A pool robot's filter lid has four equal openings, and each needs a pane that passes water and keeps grains of 0.2 mm and larger in the tray below. With the lid's centre as datum, one opening runs from 5.5 to 100.5 mm across and from 5.5 to 99 mm along. Its corners have 3 mm radius, except the one at the lid's centre, which is cut off by a line 6 mm along each side. The lid's moulded plastic plate is 2.5 mm thick; the bars between openings are 11 mm wide and shared by two panes, and at the outer edges 8 mm are free. Each pane passes up to 1.8 m³/h and bears 2.5 N of wet dirt when the tray is turned over. It is hosed clean after each run. Make 80,000 a year.

Woven polyester filter cloth with 0.18 mm openings stops the 0.2 mm grains, doesn't rot in pool water and rinses clean. At 1.8 m³/h over 89 cm² the water moves at only 0.056 m/s, so the fine weave costs little suction.

The cloth is about 0.3 mm thick and has no stiffness of its own, so its whole edge must be held. I let it overlap the opening by 2.5 mm, to be moulded into the plate. That makes the pane 100 × 98.5 mm and leaves 6 mm between neighbours on the shared bar, where the plastic can join through.

The cut corner follows the opening's, with a lap of 3.5 mm there, and the other three have 5.5 mm radius. A steel-rule die cuts this outline in one stroke. Since the cloth is alike on both faces, one shape, turned over, serves all four openings.

CAD program (CadQuery, mm):

```python
"""Mesh pane."""

import cadquery as cq

PANE_IN, PANE_OUT, PANE_LAP, MESH_T = 5.5, (100.5, 99), 2.5, 0.3


def make_mesh_pane(lap):
    """The pane in the quarter +x, +y, with its lap on the frame."""
    lo, x, y, r = PANE_IN - lap, PANE_OUT[0] + lap, PANE_OUT[1] + lap, 3 + lap
    return (
        cq.Workplane("XY")
        .polyline([(lo + 6, lo), (x, lo), (x, y), (lo, y), (lo, lo + 6)])
        .close()
        .extrude(MESH_T)
        .edges("|Z and (not (>X or >Y))")
        .fillet(1)
        .edges("|Z and (>X or >Y)")
        .fillet(r)
    )


result = make_mesh_pane(PANE_LAP)
```
